The part closes the outer end of a wheel hub and passes the gearing's torque to it, up to 3.35 kN·m. Depths are measured inward from the hub's end face, which is 360 mm across and has sixteen M8 threads on 338 mm round a 320 mm bore. A planet carrier, 180 mm across, seats at 7 mm with six M10 screws on a 78 mm radius, 11° to each side of 30°, 150° and 270°, and three 10 mm dowels on a 72 mm radius at those angles. Its holes for the dowels are 10.03 mm H7, held to true position within 0.025 mm. A 17 mm shaft end comes out to 4 mm, through a 35 mm bearing that this part keeps in the carrier. A fixed nut reaches to 11 mm, and the heads of its screws to 10.5 mm. The hub holds oil to 30 mm below the axle; it is filled, levelled and drained through this part, which mechanics must get off a tight seat. Floors may be wet. 200 a year.

Torque enters near the middle and leaves at the rim, so a solid steel disc does the job: S355, milled from a laser-cut blank, and painted black outside against the wet. The flange is 16 mm thick. A 9 mm spigot centres it in the hub, carries an O-ring, and ends 2 mm before the nut and 1.5 mm before its screw heads.

A recess 180 mm across and 2 mm deep centres the carrier, and a 30 mm pocket clears the shaft end but leaves a 2.5 mm ledge over the bearing's outer ring. The M10 threads are blind, so no oil can pass along them. The dowel holes are held to true position within 0.025 mm. With the carrier's own 0.025 mm, a dowel and its hole can lie 0.025 mm apart, which takes 0.05 mm of play; a 10.015 mm dowel in a 10.030 mm hole has 0.015 mm, so as drawn not every carrier fits. The carrier's designer is therefore asked, before any parts are made, to ream its holes to 10.07 mm H7, which gives at least 0.055 mm; the dowels stay pressed into this part's 10 mm holes.

Two M12 × 1.5 plug holes sit on a 296 mm circle, close to the wall of the oil space; turning the wheel brings one to the top, the level or the bottom. Four tapped M8 holes between the cover screws take screws that push the cover off.

The part in build123d (millimetres):

```python
"""Output cover. z runs inward along the axle from the middle of the tread; the hub's end face is at z = -88."""

import math
from build123d import *

def polar(radius, angle):
    return radius * math.cos(math.radians(angle)), radius * math.sin(math.radians(angle))


def bolt_circle(diameter, count, first=0):
    return [polar(diameter / 2, first + k * 360 / count) for k in range(count)]


PITCH = {3: 0.5, 4: 0.7, 5: 0.8, 6: 1, 8: 1.25, 10: 1.5, 12: 1.75}
TAP_DRILL = {3: 2.5, 4: 3.3, 5: 4.2, 6: 5, 8: 6.8, 10: 8.5, 12: 10.2}
CLEARANCE = {3: 3.4, 4: 4.5, 5: 5.5, 6: 6.6, 8: 9, 10: 11, 12: 13.5}
RUN_OUT = 2.5  # pitches of drilled hole under a blind thread
SLIP = 0.12
GROOVE_W = 4
GROOVE_DEEP = 2.3
RIM_D = 360
HUB_OUT = -88
TAPER_D = 320
CUP_SEAT = TAPER_D - 0.06
COVER_PCD = 338
COVER_HOLES = bolt_circle(COVER_PCD, 16)
COVER_JACKS = bolt_circle(COVER_PCD, 4, 11.25)  # four of the cover's screws, turned into these, push it off the hub
COVER_OUT, COVER_IN, COVER_GROOVE = -104, -79, -86
COVER_POCKET_D, COVER_POCKET = 30, -86
OIL_PLUGS = bolt_circle(296, 2, 90)
OIL_PLUG_D = 12
PLANET_ANGLES = (90, 210, 330)
CARRIER2_D, CARRIER2_T, CARRIER2_FACE = 180, 26, -55
CARRIER2_BACK = CARRIER2_FACE - CARRIER2_T
POST_ANGLES = [a + 60 for a in PLANET_ANGLES]
CARRIER2_SCREWS = [polar(78, a + side * 11) for a in POST_ANGLES for side in (-1, 1)]
CARRIER2_DOWELS = [polar(72, a) for a in POST_ANGLES]
CARRIER2_THREAD = 14.5
DOWEL_DEEP = 12
DOWN = (Align.CENTER, Align.CENTER, Align.MAX)


def chamfered(section):
    """The (radius, z) points of a half section, whose corners are (diameter, z) or (diameter, z, chamfer)."""
    corners, points = [Vector(c[0] / 2, c[1]) for c in section], []
    for k, corner in enumerate(corners):
        if len(section[k]) == 2:
            points.append(corner)
        else:
            points += [corner + (other - corner).normalized() * section[k][2] for other in (corners[k - 1], corners[(k + 1) % len(corners)])]
    return [(p.X, p.Y) for p in points]


def half_section(section):
    with BuildSketch(Plane.XZ) as sketch:
        Polygon(*chamfered(section), align=None)
    return sketch.sketch


def drill(diameter, depth):
    Cylinder(diameter / 2, depth, align=DOWN, mode=Mode.SUBTRACT)


def tap(size, depth):
    """A blind thread, with its run-out."""
    drill(size, depth)
    drill(TAP_DRILL[size], depth + RUN_OUT * PITCH[size])


def ream(diameter, depth):
    """A blind dowel hole, with the drill's run-out."""
    drill(diameter, depth)
    drill(diameter - 0.2, depth + 1)


def from_above(points, z):
    return Locations(*[(x, y, z) for x, y in points])


def from_below(points, z):
    return Locations(*[Location((x, y, z), (180, 0, 0)) for x, y in points])


groove_d = TAPER_D - 2 * GROOVE_DEEP
with BuildPart() as cover:
    revolve(half_section([(0, COVER_OUT), (RIM_D, COVER_OUT, 1), (RIM_D, HUB_OUT), (CUP_SEAT - SLIP, HUB_OUT), (CUP_SEAT - SLIP, COVER_GROOVE), (groove_d, COVER_GROOVE), (groove_d, COVER_GROOVE + GROOVE_W),
                          (CUP_SEAT - SLIP, COVER_GROOVE + GROOVE_W), (CUP_SEAT - SLIP, COVER_IN, 1), (CARRIER2_D, COVER_IN), (CARRIER2_D, CARRIER2_BACK), (COVER_POCKET_D, CARRIER2_BACK),
                          (COVER_POCKET_D, COVER_POCKET), (0, COVER_POCKET)]), Axis.Z)
    with from_below(COVER_HOLES, COVER_OUT):
        drill(CLEARANCE[8], HUB_OUT - COVER_OUT)
    with from_below(COVER_JACKS, COVER_OUT):
        drill(8, HUB_OUT - COVER_OUT)
    with from_below(OIL_PLUGS, COVER_OUT):
        drill(OIL_PLUG_D, COVER_IN - COVER_OUT)
    with from_above(CARRIER2_SCREWS, CARRIER2_BACK):
        tap(10, CARRIER2_THREAD)
    with from_above(CARRIER2_DOWELS, CARRIER2_BACK):
        ream(10, DOWEL_DEEP + 1)

result = cover.part
```
